Each support leg of our demolition robot has a cylinder with a load-holding valve strapped to its barrel. This line carries oil from the valve to the port at the rod end. If it breaks, a raised leg drops, so it has to be as safe as the cylinder itself.

Distances run from the port's axis, along the barrel. The port boss is 28.6 mm in diameter and has a 16 mm socket, cylindrical right up to that axis. The valve's neck begins at 206 mm; its socket is also 16 mm, and 13 mm deep. The two sockets are in line. Cutting and welding errors of up to 3 mm have to be absorbed.

Pressure can reach 270 bar, and the flow is 21 L/min. The line sits inside a steel leg, in dirt and damp. 480 a year.

Both sockets are in line, so a straight piece of steel tube is enough, sawn to length and welded all round at each end. S235 welds readily, and no thread or hose is left that could burst.

The tube is 15.9 mm outside, to slide in the 16 mm sockets, with a 2 mm wall. At 270 bar the hoop stress is highest at the bore: 27 × (15.9² + 11.9²) / (15.9² − 11.9²) = 96 MPa, about two fifths of yield. The 11.9 mm bore passes 21 L/min at 3.2 m/s.

The length is 209 mm. One end lies 7 mm from the port's axis, a good 7 mm inside the boss. The other enters the valve's neck by 10 mm and stops 3 mm short of the socket's floor. That gap takes up the saw and weld errors.

CAD program (CadQuery, mm):

```python
"""Leg pipe, along z from its end in the valve's neck (z = 0), 216 mm from the port's axis, toward the port."""

import cadquery as cq

LIGHT = dict(name="", pin=45, cap=57.15, bush=55, bush_l=70, boss=76.2, bore=50.8)  # pin and bush
MEDIUM = dict(name="Medium", pin=50, cap=63.5, bush=60, bush_l=50, boss=LIGHT["boss"], bore=53.975, eye=101.6, flat=40)  # pin, bush and eye
HEAVY = dict(name="Heavy", pin=60, cap=69.85, bush=70, bush_l=60, boss=88.9, bore=63.5, eye=114.3, flat=48)  # pin, bush and eye
# thread, flats and height of the DIN 934 piston nut
SMALL = dict(bore=100, outside=114.3, thread=30, flats=46, nut=24, pivot=MEDIUM)
LARGE = dict(bore=125, outside=146.05, thread=39, flats=60, nut=31, pivot=HEAVY)
BASE_T = 12
BASE_SPIGOT = 6
PISTON_WEB = 20
GLAND_L = 50
RAMS = {  # size, closed length, stroke, place of the holding valve from the barrel's floor
    "shoulder": (LARGE, 803, 529, 128),
    "elbow": (LARGE, 817, 571, 212),
    "wrist": (SMALL, 743, 520, 212),
    "leg": (SMALL, 674, 363, 128),
}
PORT_IN = 10
PIPE_D = 15.875
PIPE_WALL = 2
PIPE_SEAT = 7
BLOCK = (100, 34, 50)
WELD_NECK = (25.4, 14)
PIPE_ENTRY = 10


def piston_length(size):
    return PISTON_WEB + size["nut"] + 1


def barrel_floor(kind):
    return RAMS[kind][0]["pivot"]["flat"] + BASE_T + BASE_SPIGOT


def barrel_end(kind):
    return barrel_floor(kind) + piston_length(RAMS[kind][0]) + RAMS[kind][2] + GLAND_L


def port_places(kind):
    return barrel_floor(kind) + PORT_IN, barrel_end(kind) - GLAND_L - PORT_IN


def pipe_ends(kind):
    """From and to of the two pipes that join the holding valve to the ports."""
    (base, head), valve = port_places(kind), barrel_floor(kind) + RAMS[kind][3]
    reach = BLOCK[0] / 2 + WELD_NECK[1] - PIPE_ENTRY
    return (base + PIPE_SEAT, valve - reach), (valve + reach, head - PIPE_SEAT)


ends = pipe_ends("leg")[1]

result = (
    cq.Workplane("XY")
    .circle(PIPE_D / 2)
    .circle(PIPE_D / 2 - PIPE_WALL)
    .extrude(ends[1] - ends[0])
)
```
